A robot carries a heavy equipment board some way in front of its tool face. Between them is a welded adapter: two round flanges, and the tube that this brief asks for. 800 a year.

- The flanges' inner faces are 270.6 mm apart and parallel.
- Each flange is mild steel, 12.7 mm thick, 264 mm across, with a 90 mm hole in its middle.
- M12 socket screws, with heads of 18 mm, sit on a 200 mm circle on the inner faces. A hand and a key must reach them from the side.
- Load: 435 kg, centred 425 mm from the tube's near end and pulling square to its axis. Allow double for emergency stops.
- The board should not sway visibly.
- Painted after welding.

With the tool face upright, the tube is a short cantilever. Doubled, the load bends its near end with 2 x 4,267 x 0.425 = 3.6 kN m.

Stock tube of 139.7 mm with a 12.7 mm wall has a section modulus of 147,700 mm³, so the stress is 25 MPa. S235 would allow far more; the size is chosen for stiffness, and for a wall as thick as the flanges, which suits the welds.

The diameter also has to leave room for the screws. Their heads reach in to 91 mm from the axis, and the tube's surface is at 69.85 mm, so 21 mm stay free for the weld and the key.

The only work is two square saw cuts, 270.6 mm apart. The ends need no turning, as the fillet welds take up a saw's roughness, and the tube's 114.3 mm bore surrounds the flanges' holes.

CAD program (build123d, mm):

```python
"""Adapter tube."""

from math import dist
from build123d import *

HAND_LENGTH = 290
ADAPTER_D, ADAPTER_WALL, ADAPTER_T = 139.7, 12.7, 12.7
BALLAST_AT = 586


def broken(profile):
    """Corners (r, z, c) of a turned profile become chamfers of size c."""
    points = []
    for before, here, after in zip(profile[-1:] + profile[:-1], profile, profile[1:] + profile[:1]):
        if len(here) == 2:
            points.append(here)
            continue
        for other in (before, after):
            share = here[2] / dist(here[:2], other[:2])
            points.append((here[0] + (other[0] - here[0]) * share, here[1] + (other[1] - here[1]) * share))
    return points


def turned(profile, at=Plane.XY, mode=Mode.ADD, rounds=None):
    """Revolves a profile of (r, z) about the frame's z; rounds gives the radius at numbered corners."""
    with BuildSketch(Plane(at.origin, x_dir=at.x_dir, z_dir=-at.y_dir)) as half:
        with BuildLine():
            Polyline(*broken(profile), close=True)
        make_face()
        for corner, radius in (rounds or {}).items():
            fillet(half.vertices().sort_by_distance(profile[corner][:2])[0], radius)
    revolve(half.sketch, Axis(at.origin, at.z_dir), mode=mode)


def sleeve(bore, d, start, end, at=Plane.XY, mode=Mode.ADD):
    turned([(bore / 2, start), (d / 2, start), (d / 2, end), (bore / 2, end)], at, mode)


ADAPTER_L = BALLAST_AT - HAND_LENGTH - 2 * ADAPTER_T

with BuildPart() as part:
    sleeve(ADAPTER_D - 2 * ADAPTER_WALL, ADAPTER_D, 0, ADAPTER_L)

result = part.part
```
